Design the housing of a robot wrist's last joint. It holds that joint's drive, and the previous joint turns it by a side branch. Datum: gear seat, z along the joint, branch toward +x.

- Lip seal: 80 mm, z 2.5 to 7.5.
- Gear: 70 mm across; 50 mm spigot with its back at z 23.5; eight M3 and a 3 mm pin on 44 mm.
- Motor: 71 mm across, 36 mm pilot, foot at z 30, four M4 on 64.5 mm. It goes in from the back.
- Circuit board: top at z 85.6, cables looping to 95.
- End cap: 71.9 mm spigot, four M2.5 on 78.5 mm.
- Branch: axis at z 51.5, face at x 50.5, for a 70 mm gear with eight M3 and a 3 mm pin on 64 mm, and a 13 mm tube pilot with three M2.5 on 19.5 mm. Cables enter here.

Either joint gives 28 N m. Barrel under 95 mm. 200 a year.

Two crossing hollows with a bulkhead between gear and motor suit a cored casting. At 200 a year a sand pattern costs far less than a die. A356 casts well and can be milled at the seats.

The barrel is 86 mm outside with a 77 mm bore, so 4.5 mm of wall; 3 mm remains round the lip seal. The bulkhead is 6.5 mm thick behind the gear and 8.5 mm at the motor's M4 threads. At 28 N m each gear screw carries 28 / (0.022 × 8) = 159 N.

The back narrows to 72 mm. That still passes the motor and leaves a 7 mm rim for the cap's threads. A ramp leads from the bore to this rim.

The branch is hollow, so cables can turn up beside the motor. Its web is 9 mm thick at the gear's screws and 5.5 mm in the middle. A 4.5 mm radius blends branch and barrel. The barrel ends at z = 108.5. Small notches mark the joints' reference angles.

The part in build123d (millimetres):

```python
"""Tool housing."""

from math import cos, radians, sin, tan
from build123d import *

BARREL_D, BARREL_WALL = 86, 4.5
MOUTH_Z = 2
TOOL_END = 108.5
BRANCH_Z, BRANCH_SEAT, RECESS = 51.5, 50.5, 1.5
BRANCH_ROOT_D, BLEND_R = 84, 4.5
BRANCH_ROOM_D, BRANCH_WEB, DISH_D, DISH_WEB = 74, 9, 44, 5.5
BULKHEAD_Z, FLOOR_Z, PAD_Z, PAD_D, PILOT_D = 21.5, 32, 30, 71.6, 36
RIM_D, RIM_DEPTH, RIM_RAMP = 72, 9.5, 2.5
SEAL_D = 80
SEAL_Z = 7.5
MARK_WIDTH, MARK_LENGTH, MARK_DEPTH = 2, 4, 0.6
RIM_MARK_AT = (0, MARK_DEPTH - (BARREL_D + MARK_WIDTH) / 2)  # the notch on a branch's rim
CAP_PCD = 78.5
LEAD = 0.5
GEAR_D = 70
GEAR_PCD = 64
GEAR_LENGTH = 23.5
SPLINE_D = 50
SPLINE_PCD = 44
GEAR_TAP, GEAR_DRILL = 10.2, 11.5
CLOCK_HOLE = 3.02
CLOCK_DEPTH = 4.5
CLOCK_ANGLE = 11.25
MOTOR_PCD = 64.5
SMALL_TAP = 7
SMALL_DRILL = 8.5
TUBE_PILOT_D = 13
TUBE_PCD = 19.5
SOCKET_THREAD = 15
UP = (Align.CENTER, Align.CENTER, Align.MIN)
PITCH = {2.5: 0.45, 3: 0.5, 4: 0.7, 5: 0.8, 6: 1, SOCKET_THREAD: 1}
CLEAR = {2.5: 2.9, 3: 3.4, 5: 5.5, 6: 6.6}


def on_circle(pcd, count, start=0):
    return [(pcd / 2 * cos(a), pcd / 2 * sin(a)) for a in (radians(start + 360 * k / count) for k in range(count))]


GEAR_HOLES = on_circle(GEAR_PCD, 8, 22.5)
SPLINE_HOLES = on_circle(SPLINE_PCD, 8, 22.5)
MOTOR_HOLES = on_circle(MOTOR_PCD, 4, 45)
CAP_HOLES = on_circle(CAP_PCD, 4, 45)
TUBE_HOLES = on_circle(TUBE_PCD, 3)
GEAR_PIN = on_circle(GEAR_PCD, 1, CLOCK_ANGLE)
SPLINE_PIN = on_circle(SPLINE_PCD, 1)
BRANCH = Plane((BRANCH_SEAT, 0, BRANCH_Z), x_dir=(0, 0, 1), z_dir=(1, 0, 0))


def outline(points, plane=Plane.XZ):
    """A closed outline; a third number rounds that corner."""
    with BuildSketch(plane) as sketch:
        Polygon(*[p[:2] for p in points], align=None)
        for x, y, radius in (p for p in points if len(p) == 3):
            fillet(sketch.vertices().sort_by_distance((x, y, 0))[0], radius)
    return sketch.sketch


def turned(points):
    with BuildPart() as part:
        revolve(outline(points), Axis.Z)
    return part.part


def drilled(d, depth, point=140):
    """A blind hole down from z = 0, with the drill's point."""
    return turned([(0, 0), (d / 2, 0), (d / 2, -depth), (0, -depth - d / 2 / tan(radians(point / 2)))])


def tapped(d, thread, depth, point=140):
    core = (d - PITCH[d]) / 2
    return turned([(0, 0), (d / 2, 0), (d / 2, -thread), (core, -thread), (core, -depth), (0, -depth - core / tan(radians(point / 2)))])


def at(points, z, flip=False):
    return [Location((x, y, z), (180 * flip, 0, 0)) for x, y in points]


def cut(tool, places):
    with Locations(*places):
        add(tool, mode=Mode.SUBTRACT)


def rod(d, z0, z1):
    return turned([(0, z0), (d / 2, z0), (d / 2, z1), (0, z1)])


def zero_mark():
    """A notch by which a joint is mastered: it meets the one across the seam with the joint at +90 degrees. It runs up z from the seam, and opens to -x."""
    with BuildPart() as part:
        with BuildSketch(Plane.YZ.offset(MARK_DEPTH - BARREL_D / 2)):
            SlotOverall(2 * MARK_LENGTH, MARK_WIDTH, rotation=90)
        extrude(amount=-2)
    return part.part


def tee(z0, z1, reach):
    """A housing's outside: the barrel, and the branch blended into it."""
    face = BRANCH_SEAT + RECESS
    with BuildPart() as part:
        with Locations((0, 0, z0 - 5)):
            Cylinder(BARREL_D / 2, z1 - z0 + 10, align=UP, rotation=(0, 0, 180))
        with Locations(Plane((0, 0, BRANCH_Z), x_dir=(0, 0, -1), z_dir=(1, 0, 0))):
            Cone(BRANCH_ROOT_D / 2, (BRANCH_ROOT_D + (BARREL_D - BRANCH_ROOT_D) * reach / face) / 2, reach, align=UP)
        fillet(part.edges().filter_by(GeomType.BSPLINE), BLEND_R)
        split(bisect_by=Plane.XY.offset(z0), keep=Keep.TOP)
        split(bisect_by=Plane.XY.offset(z1), keep=Keep.BOTTOM)
    return part.part


def branch_room():
    """The cored hollow of the branch, where the cables turn up beside the motor."""
    with BuildPart() as part:
        with Locations(BRANCH):
            add(turned([(0, -BRANCH_SEAT + 5), (BRANCH_ROOM_D / 2, -BRANCH_SEAT + 5), (BRANCH_ROOM_D / 2, -BRANCH_WEB, 2), (DISH_D / 2 + 4, -BRANCH_WEB), (DISH_D / 2, -DISH_WEB), (0, -DISH_WEB)]))
        split(bisect_by=Plane.XY.offset(FLOOR_Z), keep=Keep.TOP)
        fillet(part.edges().group_by(Axis.Z)[0].filter_by(lambda e: e.center().X > BRANCH_SEAT / 6), 1.9)
    return part.part


GEAR_SEAT = [(GEAR_D / 2 + LEAD, RECESS), (GEAR_D / 2, RECESS - LEAD), (GEAR_D / 2, 0), (TUBE_PILOT_D / 2 + LEAD, 0), (TUBE_PILOT_D / 2, -LEAD), (TUBE_PILOT_D / 2, -DISH_WEB)]
end = TOOL_END

bore, rim = BARREL_D / 2 - BARREL_WALL, end - RIM_DEPTH
with BuildPart() as part:
    add(tee(MOUTH_Z, end, BRANCH_SEAT + RECESS))
    revolve(outline([(0, MOUTH_Z), (SEAL_D / 2 + LEAD, MOUTH_Z), (SEAL_D / 2, MOUTH_Z + LEAD), (SEAL_D / 2, SEAL_Z), (bore, SEAL_Z), (bore, BULKHEAD_Z, 2),
                     (SPLINE_D / 2 + LEAD, BULKHEAD_Z), (SPLINE_D / 2, BULKHEAD_Z + LEAD), (SPLINE_D / 2, GEAR_LENGTH), (PILOT_D / 2, GEAR_LENGTH),
                     (PILOT_D / 2, PAD_Z - 2 * LEAD), (PILOT_D / 2 + 2 * LEAD, PAD_Z), (PAD_D / 2, PAD_Z), (PAD_D / 2, FLOOR_Z),
                     (bore, FLOOR_Z, 2), (bore, rim - RIM_RAMP), (RIM_D / 2, rim), (RIM_D / 2, end - LEAD), (RIM_D / 2 + LEAD, end), (0, end)]), Axis.Z, mode=Mode.SUBTRACT)
    add(branch_room(), mode=Mode.SUBTRACT)
    cut(rod(CLEAR[3], GEAR_LENGTH, PAD_Z), at(SPLINE_HOLES, 0))
    cut(rod(CLOCK_HOLE, GEAR_LENGTH, PAD_Z), at(SPLINE_PIN, 0))
    cut(rod(4, BULKHEAD_Z, PAD_Z), at(MOTOR_HOLES, 0))
    cut(tapped(2.5, SMALL_TAP, SMALL_DRILL), at(CAP_HOLES, end))
    with BuildPart(mode=Mode.PRIVATE) as seat:
        revolve(outline([(0, RECESS), *GEAR_SEAT, (0, -DISH_WEB)]), Axis.Z)
        with Locations(*at(GEAR_HOLES, 0)):
            add(tapped(3, GEAR_TAP, GEAR_DRILL))
        with Locations(*at(TUBE_HOLES, 0)):
            add(rod(2.5, -DISH_WEB, 0))
        with Locations(*at(GEAR_PIN, 0)):
            add(drilled(CLOCK_HOLE, CLOCK_DEPTH))
    cut(seat.part, [BRANCH])
    cut(zero_mark(), [Pos(0, 0, MOUTH_Z)])
    cut(rod(MARK_WIDTH, RECESS - MARK_LENGTH, RECESS), [BRANCH.location * Pos(*RIM_MARK_AT)])

result = part.part
```
